Inside the cold plate of a laser chiller, water gives up 210 W to Peltier modules on both faces. This insert carries the heat from water to metal, and it keeps the plate from being crushed.

It lies in an aluminium channel 40 mm wide, 288 mm long and 8 mm deep, under a flat aluminium lid, and must be joined to both. Measured from the channel's centre, 9 mm ports open at ±139 mm. Five modules of 40 × 40 mm sit on each face at 47 mm pitch. Each pair is clamped with 2,016 N.

The coolant is distilled water, plain or with 20% glycol, at 5 to 45 °C and 2 l/min. Neither copper, brass nor flux residue is allowed in it. One goes into each of 2,000 chillers a year.

A folded strip does both jobs: its walls are cooling surface and also pillars. It is 3003 aluminium clad with brazing filler, so every crest joins floor or lid in a vacuum furnace without flux.

Twenty walls of 0.3 mm at 2 mm pitch make it 38.3 mm wide, which drops into the 40 mm channel. They add 19 × 2 × 7.7 × 236 = 69,000 mm² to the 18,900 mm² of floor and lid along the same length.

Under each module the walls offer 20 × 0.3 × 40 = 240 mm². The clamp's 2,016 N gives 8.4 MPa, against a yield of about 40 MPa for soft 3003.

The modules span 4 × 47 + 40 = 228 mm, and the fin, at 236 mm, covers them with 4 mm to spare at each end. That leaves 26 mm open at either end of the channel, where the ports feed all the gaps.

The model, in CadQuery:

```python
"""Water fin. x runs across the channel, y along it, z from floor to lid.

The origin lies on the channel's floor, in the middle of the first wall's thickness, at one end of the fin.
The channel's centre is at x = 19, y = 118.
"""

import cadquery as cq

CHANNEL_H = 8
WAVE_T, WAVE_PITCH, WAVE_COUNT, WAVE_L = 0.3, 2, 20, 236
thickness = WAVE_T
pitch = WAVE_PITCH
height = CHANNEL_H
count = WAVE_COUNT
length = WAVE_L

gaps = (
    cq.Workplane("XZ")
    .pushPoints([((k + 0.5) * pitch, height / 2 + (thickness if k % 2 else -thickness)) for k in range(count - 1)])
    .rect(pitch - thickness, height)
    .extrude(-length)
)

result = (
    cq.Workplane("XZ")
    .center((count - 1) * pitch / 2, height / 2)
    .rect((count - 1) * pitch + thickness, height)
    .extrude(-length)
    .cut(gaps)
)
```
